This floor carries a chiller and a control cabinet on top of a welded implement frame. It also braces the frame when the tractor lifts it.

Datum: the front bar's rear face, on the centre line. Sizes run rearward, then sideways.

- It butts against the front bar and lies on rails 100 mm wide, centred 575 mm left and right, and on cross tubes 100 mm wide, centred at 420 and 870 mm
- Chiller, 225 kg, on four M12 studs: 45 and 685 mm; 10 and 490 mm right
- Cabinet, 120 kg, on four M12 studs: 100 and 760 mm; 150 and 500 mm left
- Two boxes hang below by M4 screws: 580 mm; 164 and 496 mm to each side
- Earth stud, 6 mm hole: 770 mm; 100 mm right
- In-plane pull from the front bar's middle: 40 kN, doubled for jolts
- Rain; 20 a year

A flat sheet welded along its edges can be floor and bracing in one, which saves diagonal braces. Laser-cut S235, 4 mm thick, is enough for both.

As a shear panel it passes 40 kN to each rail in a jolt, over 905 mm of edge: 40,000 / (905 × 4) = 11 MPa. As a floor its widest bay is 370 mm. One chiller foot, 550 N, in the 350 mm bay bends the sheet by about 0.9 mm, which the units won't notice.

The sheet measures 905 × 1,220 mm. Its side edges stop 15 mm inside the rails' outer faces, and its rear edge 15 mm inside the last cross tube, so these three edges have metal beneath them to weld to.

The eight stud holes are 13.5 mm, to forgive small errors between frame and units. The M4 holes are tapped straight into the sheet, which gives over five threads.

The part in FreeCAD (millimetres):

```python
"""Deck. Its underside is z = 0; x runs forward and y to the left, from a point on the centre line 1370 behind the front bar's rear face."""

import FreeCAD as App
import Part
from FreeCAD import Vector

BAR_W = 100
STAGGER = 1380
FRONT_BAR_W = 120
FRONT_X = STAGGER + BAR_W / 2
DECK_X, DECK_W, DECK_T = (465, FRONT_X - FRONT_BAR_W / 2), 1220, 4
DECK_EARTH = (600, -100)
EAR = 12
UNIT = {"Junction box": (320, 130, 70)}
CHILLER_AT = (1005, -250)
CHILLER_FEET = [(a * 320, b * 240) for a in (-1, 1) for b in (-1, 1)]
CABINET_AT = (940, 410)
CABINET_FEET = [(a * 330, y) for a in (-1, 1) for y in (-260, 90)]  # the inner pair holds bars that reach out from under the cabinet
JUNCTION_X = 790
JUNCTION_Y = 330
CLEAR = {12: 13.5}
Z = Vector(0, 0, 1)
SIDES = (1, -1)


def seen_from(place, points):
    """Points of a smaller unit, in the plan of what carries it."""
    return [tuple(place.multVec(Vector(x, y, 0)))[:2] for x, y in points]


def ears(name):
    reach = (UNIT[name][0] + EAR) / 2
    return [(-reach, 0), (reach, 0)]


DECK_FEET = [*seen_from(App.Placement(Vector(*CHILLER_AT, 0), App.Rotation()), CHILLER_FEET),
             *seen_from(App.Placement(Vector(*CABINET_AT, 0), App.Rotation()), CABINET_FEET)]


def holes(d, points, depth):
    return [Part.makeCylinder(d / 2, depth, Vector(x, y, 0), Z) for x, y in points]


def rounded(length, width, height, radius, corner):
    box = Part.makeBox(length, width, height, corner)
    upright = [e for e in box.Edges if e.BoundBox.ZLength > height / 2]
    return box.makeFillet(radius, upright)


JUNCTIONS = [App.Placement(Vector(JUNCTION_X, s * JUNCTION_Y, 0), App.Rotation(Z, 90)) for s in SIDES]

part = rounded(DECK_X[1] - DECK_X[0], DECK_W, DECK_T, 10, Vector(DECK_X[0], -DECK_W / 2, 0))
part = part.cut(holes(CLEAR[12], DECK_FEET, DECK_T))
part = part.cut(holes(6, [DECK_EARTH], DECK_T))
part = part.cut(holes(4, [p for j in JUNCTIONS for p in seen_from(j, ears("Junction box"))], DECK_T))

result = part
Part.show(result)
```
